Two gauge wheels on a planter share one depth stop. A crossbar on the depth lever must let one wheel rise while the other sinks, and hold both at the set depth.

- Lever eye: 24 mm wide, bored 24.5 mm. An 8 mm pin crosses the bore, roughly fore and aft, as the bar's pivot.
- Pads: one on each wheel arm, centred 31 mm from the eye's middle, 22 mm wide, hardened flat. They tilt and slide as depth changes.
- Tilt: 12° each way, with a firm stop that doesn't load the pads' edges.
- Force: 2.2 kN up at each end; 4.5 kN at one end alone against the stop.
- It must go into the eye from the side in one piece.
- Grit, water, no grease. 400 a year.

A solid turned bar answers this. Its 24 mm centre swells like a ball inside the 24.5 mm eye, and an 8.2 mm cross hole takes the pin. No part is thicker than 24 mm, so it slides in from the side.

Beside the ball the bar necks to 19 mm. At 12° the neck meets the rim of the eye: 12 × tan 12° + 9.5 / cos 12° = 12.26 mm, against a bore radius of 12.25 mm. The lever itself is therefore the stop. With 4.5 kN on one end, the neck bends at no more than 4500 × 19 / 673 = 127 MPa.

The ends swell again to 24 mm with a 40 mm crown centred over the pads. At full tilt the contact moves by about (40 − 12) × sin 12° = 6 mm, so it stays off the edges of the 22 mm pads. Dry contact on hard pads calls for case-hardening steel 16MnCr5, 58 HRC and 0.8 mm deep, then zinc plating. Plating drives hydrogen into so hard a case and can crack it, so the bar is baked straight afterwards, 8 hours at about 190 °C.

The part in CadQuery (millimetres):

```python
"""Rocker. Its crowned ends bear on the two wheel arms, so one wheel rises as the other sinks; its necks stop on the lever's eye."""

import math
import cadquery as cq

ROCKER_R = 12
ROCKER_NECK_R = 9.5
ROCKER_Y = 31
ROCKER_CROWN = 40
ROCKER_HALF = 42
ROCKER_HOLE = 8.2
BALL_END = math.sqrt(ROCKER_R ** 2 - ROCKER_NECK_R ** 2)
CROWN_START = ROCKER_Y - math.sqrt(ROCKER_CROWN ** 2 - (ROCKER_CROWN - ROCKER_R + ROCKER_NECK_R) ** 2)
CROWN_END_R = ROCKER_R - ROCKER_CROWN + math.sqrt(ROCKER_CROWN ** 2 - (ROCKER_HALF - ROCKER_Y) ** 2)

rocker = (
    cq.Workplane("XZ")
    .moveTo(0, -ROCKER_HALF)
    .lineTo(CROWN_END_R, -ROCKER_HALF)
    .threePointArc((ROCKER_R, -ROCKER_Y), (ROCKER_NECK_R, -CROWN_START))
    .lineTo(ROCKER_NECK_R, -BALL_END)
    .threePointArc((ROCKER_R, 0), (ROCKER_NECK_R, BALL_END))
    .lineTo(ROCKER_NECK_R, CROWN_START)
    .threePointArc((ROCKER_R, ROCKER_Y), (CROWN_END_R, ROCKER_HALF))
    .lineTo(0, ROCKER_HALF)
    .close()
    .revolve(360, (0, 0, 0), (0, 1, 0))
)
hole = cq.Workplane("YZ").circle(ROCKER_HOLE / 2).extrude(2 * ROCKER_R, both=True)

result = rocker.cut(hole)
```
